This shaft carries and turns the metering drum of a sand and salt spreader. All positions are from the hopper's middle. The drum hangs on two discs bored 25.7 mm, from 494 to 499 mm out on each side. Bearings with 25.4 mm bore and set screws hold the shaft from 514 to 548 mm on the right, and from 519 to 553 mm on the left.

Further left, a sprocket drives it. Its hub, bored 25.4 mm, runs from 584 to 606 mm and takes a 6.35 mm square key, 22 mm long; the chain's plane is at 588 mm. A cover closes the space at 613 mm. If the drum jams at a start, the chain pulls 1,730 N and turns the shaft with 105 N m. Wet salt surrounds the drum. 200 are needed each year.

Bearings and hub already ask for one diameter, so a plain bright bar, 25.38 mm thick, serves from end to end without turning. The 0.02 mm lets the bearings slide on.

The left bearing sees the worst stress. The chain pulls about 52 mm outside its middle: 1,730 × 52 = 90 N m, or 56 MPa in bending. With 33 MPa from 105 N m of torque, the two combine to about 80 MPa. The key presses on the keyway's side with 8.3 kN over 22 × 3.2 mm, which is 118 MPa. S355 bears both.

The shaft is 1,167 mm long. It ends 607 mm out on the left, just past the hub, and 560 mm out on the right, 12 mm past the bearing. The keyway is open at the left end, so the key slides in endways. It is 28 mm long with a round inner end, as the milling cutter leaves it. Paint protects the shaft inside the hopper, and the journals are masked.

CAD program (OpenSCAD, mm):

```openscad
// Drum shaft, along z from its left end, which lies 607 mm left of the hopper's middle; the keyway faces +x.

$fn = 96;

SHAFT = 25.4;
SHAFT_FIT = 0.02;
KEY = 6.35;
KEY_FLOOR = 9.1;
DRUM_ENDS = [-607, 560];
DRUM_KEYWAY = 28;
ends = DRUM_ENDS;
keyway = DRUM_KEYWAY;

module slot(length, width) {
    hull()
        for (side = [-1, 1])
            translate([0, side * (length - width) / 2])
                circle(d = width);
}

module shaft() {
    difference() {
        cylinder(d = SHAFT - SHAFT_FIT, h = ends[1] - ends[0]);
        translate([KEY_FLOOR, 0, 0])
            rotate([90, 0, 90])
                linear_extrude(KEY)
                    slot(2 * keyway, KEY);
    }
}

shaft();
```
